We need the outer frame of a fold-up standing platform. Datum is the front face of two upright posts, 25.4 mm square and 510 mm between axes.

The frame has a leg in front of each post, and both legs butt on the posts to hold the platform level. Each leg's end lies in a hinge bracket that reaches 60 mm forward. The bracket is a channel with a floor 21.9 mm wide and sides that lean out by 10 degrees. The hinge axis is 45.7 mm above that floor and 12.7 mm behind datum. Folded, the frame stands upright before the posts.

It surrounds a deck sheet 495 mm wide that runs from 61 to 238 mm forward, with 62.5 mm front corners and its underside 23 mm above the bracket floor. Two cross members, 20.6 mm wide, join the legs at 82 and 163 mm.

Each leg carries 667 N at 150 mm forward, and must survive double. Outdoor use; 20,000 a year.

Each leg is a cantilever with 667 x 0.15 = 100 N m at the post. Round tube, 25.4 mm with a 1.9 mm wall, has a section modulus of 767 mm³, which gives 130 MPa, and 260 MPa at double load. S355 holds that without counting the bracket's help.

The tube beds in the leaning channel, its axis 33 mm under the hinge. Folded to a right angle, it clears the posts by 7.6 mm along the legs.

A single length bent to a U avoids corner joints. The centreline radius is 70 mm, 2.8 diameters, which suits rotary draw bending and runs 7.5 mm outside the deck's corner. At the deck's underside the tube's flank is 7.4 mm from its axis, so the sheet's edge meets it and can be welded.

The legs stay straight for 175 mm, just past the front cross member. Their ends are sawn square because they are the stops. The tube is powder coated after welding.

CAD program (CadQuery, mm):

```python
"""Rim. Its two ends butt on the uprights and hold the platform level.

The origin is midway between the uprights' axes, 12.7 mm behind their front face, and level with the tube's axis,
12.7 mm above the bracket's floor. Forward is -Y.
"""

import cadquery as cq

TUBE = 25.4
WALL = 1.9
SPAN = 510  # between the axes of the uprights, and of the rim's legs
RIM_REACH, RIM_R = 258, 70  # from the uprights' axes to the axis of the rim's front

path = (
    cq.Workplane("XY")
    .moveTo(-SPAN / 2, -TUBE / 2)
    .lineTo(-SPAN / 2, -RIM_REACH + RIM_R)
    .tangentArcPoint((-SPAN / 2 + RIM_R, -RIM_REACH), relative=False)
    .lineTo(SPAN / 2 - RIM_R, -RIM_REACH)
    .tangentArcPoint((SPAN / 2, -RIM_REACH + RIM_R), relative=False)
    .lineTo(SPAN / 2, -TUBE / 2)
    .wire()
)

rim = (
    cq.Workplane("XZ", origin=(-SPAN / 2, -TUBE / 2, 0))
    .circle(TUBE / 2)
    .circle(TUBE / 2 - WALL)
    .sweep(path)
)

result = rim
```
